- Holds a membrane filter flat under vacuum and lets the filtrate through. It belongs to a three-station water filtration manifold, three per unit, and 3,000 are needed a year.
- Datum: the flat top of the base's rim.
- Base: a 45 mm well inside the rim, 5.3 mm deep at its wall and falling to a central outlet. The well's mouth flares to 46 mm. The joint needs a seal: a 41 x 2 mm silicone O-ring, squeezed to 1.65 mm.
- Membranes: 47 or 50 mm, lying 4.0 mm above the datum, picked up with forceps. The middle 40 mm is open to flow.
- Funnel: a 50.4 mm recess surrounds the membrane. An O-ring presses on it between 41 and 45 mm in diameter, and vacuum must not relieve that squeeze. The O-ring sits in an undercut groove with a mouth 43.8 mm in diameter; from there out to the recess's wall, the foot has a land 4.3 mm up.
- Laid upside down, the part must hold the funnel at least 4.6 mm high, so that its lock cannot catch.
- Load: 100 kPa. Removed by hand, easy to clean, steamed at 121 °C.

A sintered disc would carry the membrane well, but its pores are hard to clean. I turn this part from 304 and mill open channels into it.

Fifteen concentric V-grooves, 1 mm wide at 1.25 mm pitch, drain four fifths of the open face. Six 1 mm slits cross them and break into 4 mm channels milled from below.

Full vacuum on 40 mm is 126 N. The weakest section runs along two opposite channels, where a hub 7 mm wide remains. Half the load on a 6.2 mm arm is 390 N mm. If the hub took it all, on 7 x 7.5² / 6 = 66 mm³, it would see 6 MPa.

The 50 mm rim is 4 mm thick and lies steel on steel on the base, so vacuum cannot draw the face away from the funnel's seal. A 5 mm skirt carries the lower O-ring. Upside down, rim and skirt stand 9 mm high and lift the funnel 4.7 mm.

A notch 1.5 mm deep reaches 1 mm under a 47 mm membrane for the forceps, and stops at the seal's outer edge.

CAD program (build123d, mm):

```python
"""Support. Heights count from the skirt's lower end, 5 mm below the top of the base's rim."""

from build123d import *

EDGE = 0.5  # chamfer on handled edges
BREAK = 0.2  # chamfer on narrow faces
FILTER_GLAND = 1.65
OPEN_D = 40
WELL_D = 45
SUPPORT_D, SUPPORT_T = 50, 9
SKIRT_D, SKIRT_H = WELL_D - 0.2, 5  # seals in the base's well; upside down it holds the funnel too high for its lock to catch
SKIRT_GROOVE_D, SKIRT_GROOVE_Z, SKIRT_GROOVE_W = WELL_D - 2 * FILTER_GLAND, 1, 2.65
RINGS, RING_PITCH, RING_W = 15, 1.25, 1  # concentric 90 degree grooves drain four fifths of the open part
RING_RADII = [(OPEN_D - RING_W) / 2 - k * RING_PITCH for k in range(RINGS)]
SPOKES, SPOKE_W, SPOKE_DEPTH, SPOKE_FROM, SPOKE_TO = 6, 1, 1.5, 2.2, 19.3  # slits across the grooves
CHANNEL_W, CHANNEL_DEPTH, CHANNEL_FROM, CHANNEL_TO = 4, 7.7, 5.5, 17.5  # they open the slits from below
NOTCH_D, NOTCH_DEPTH, NOTCH_R = 16, 1.5, 22.5  # lets forceps under the membrane's edge, outside the seal


def disc(d, z0, z1, mode=Mode.ADD):
    """A cylinder on the z axis."""
    with Locations((0, 0, (z0 + z1) / 2)):
        Cylinder(d / 2, abs(z1 - z0), mode=mode)


def bore(d, z0, z1):
    disc(d, z0, z1, Mode.SUBTRACT)


def rims(builder, *places):
    """The circular edges at each (diameter, z)."""
    circles = builder.edges().filter_by(GeomType.CIRCLE)
    return [e for e in circles for d, z in places if abs(2 * e.radius - d) + abs(e.arc_center.Z - z) < 1e-3]


# Its rim lies on the base, steel on steel, so that vacuum cannot draw it away from the funnel's seal.
with BuildPart() as support:
    disc(SKIRT_GROOVE_D, 0, SKIRT_H)
    disc(SKIRT_D, 0, SKIRT_GROOVE_Z)
    disc(SKIRT_D, SKIRT_GROOVE_Z + SKIRT_GROOVE_W, SKIRT_H)
    disc(SUPPORT_D, SKIRT_H, SUPPORT_T)
    chamfer(rims(support, (SUPPORT_D, SKIRT_H), (SUPPORT_D, SUPPORT_T)), EDGE)
    chamfer(rims(support, (SKIRT_D, 0)), BREAK)
    with BuildSketch(Plane.XZ):
        with Locations(*[(radius, SUPPORT_T) for radius in RING_RADII]):
            RegularPolygon(RING_W / 2, 4)
    revolve(axis=Axis.Z, mode=Mode.SUBTRACT)
    with BuildSketch(Plane.XY.offset(SUPPORT_T)):
        with PolarLocations((SPOKE_FROM + SPOKE_TO) / 2, SPOKES):
            SlotCenterToCenter(SPOKE_TO - SPOKE_FROM, SPOKE_W)
    extrude(amount=-SPOKE_DEPTH, mode=Mode.SUBTRACT)
    with BuildSketch():
        with PolarLocations((CHANNEL_FROM + CHANNEL_TO) / 2, SPOKES):
            SlotCenterToCenter(CHANNEL_TO - CHANNEL_FROM, CHANNEL_W)
    extrude(amount=CHANNEL_DEPTH, mode=Mode.SUBTRACT)
    with Locations((0, NOTCH_R + NOTCH_D / 2, 0)):
        bore(NOTCH_D, SUPPORT_T - NOTCH_DEPTH, SUPPORT_T)

result = support.part
```
